A wall tap hangs on two threaded wall connectors. This nut pulls one of the tap's inlet nipples against its connector and must turn freely until tight. Positions run outward from a plane 8 mm wallward of the connector's end face.

- Connector: G3/4 male thread (26.44 mm major diameter, 1.814 mm pitch), ending at 8 mm.
- Flat washer, 24 × 15 × 2 mm, from 8 to 10 mm.
- Nipple: flange 23.8 mm across from 10 to 12 mm; behind it a neck of 20.2 mm.
- Tap body: begins at 14.5 mm; the nut must not touch it.
- Proof pressure 25 bar over the washer: 1.13 kN.
- In full view in a bathroom; tightened with an ordinary spanner.
- 60,000 a year, two per tap.

At 60,000 a year the flats should come with the bar, so the nut is turned from hexagon brass, CW617N, then polished and chromed.

A 30 mm hexagon leaves 1.6 mm of wall at the thinnest place, over the 26.8 mm relief behind the thread. The relief lets the threading tool run out, and 8.8 mm of thread remains for the 8 mm of connector.

The inner lip is 2 mm thick with a 20.5 mm bore. It clears the nipple's neck and bears on the flange from 20.5 to 23.8 mm, which is 115 mm². The proof load presses there with 1130 / 115 = 10 MPa.

The nut is 14 mm long and so stays 0.5 mm off the body. Both ends are chamfered down to the flats, which takes the sharp corners off.

The model, in FreeCAD:

```python
"""Union nut."""

import math

import FreeCAD as App
import Part
from FreeCAD import Vector

G34 = 26.44
G34_CORE = 24.3
NUT_AF, NUT_CORNERS, NUT_H = 30, 33, 14
LIP_D = 20.5
LIP_Z = 12
NUT_RELIEF = (26.8, 8.8, 2.7)
relief_d, relief_z, relief_width = NUT_RELIEF
NUT_OUT = [(NUT_AF - 0.4, 0), (NUT_CORNERS, 1), (NUT_CORNERS, NUT_H - 1), (NUT_AF - 0.4, NUT_H)]
NUT_BORE = [
    (G34 + 0.8, 0),
    (G34, 0.4),
    (G34, relief_z),
    (relief_d, relief_z),
    (relief_d, relief_z + relief_width),
    (G34_CORE, LIP_Z - 0.5),
    (G34_CORE, LIP_Z),
    (LIP_D, LIP_Z),
    (LIP_D, NUT_H),
]


def turned(outside, bore):
    """Round piece from the (diameter, z) corners of its outside and its bore."""
    points = [Vector(0, d / 2, z) for d, z in outside + bore[::-1]]
    profile = Part.Face(Part.makePolygon(points + points[:1]))
    return profile.revolve(Vector(0, 0, 0), Vector(0, 0, 1), 360)


corner_r = NUT_AF / math.cos(math.pi / 6) / 2
corners = [
    Vector(corner_r * math.cos(i * math.pi / 3), corner_r * math.sin(i * math.pi / 3), 0)
    for i in range(6)
]
hexagon = Part.Face(Part.makePolygon(corners + corners[:1])).extrude(Vector(0, 0, NUT_H))

result = turned(NUT_OUT, NUT_BORE).common(hexagon)
Part.show(result)
```
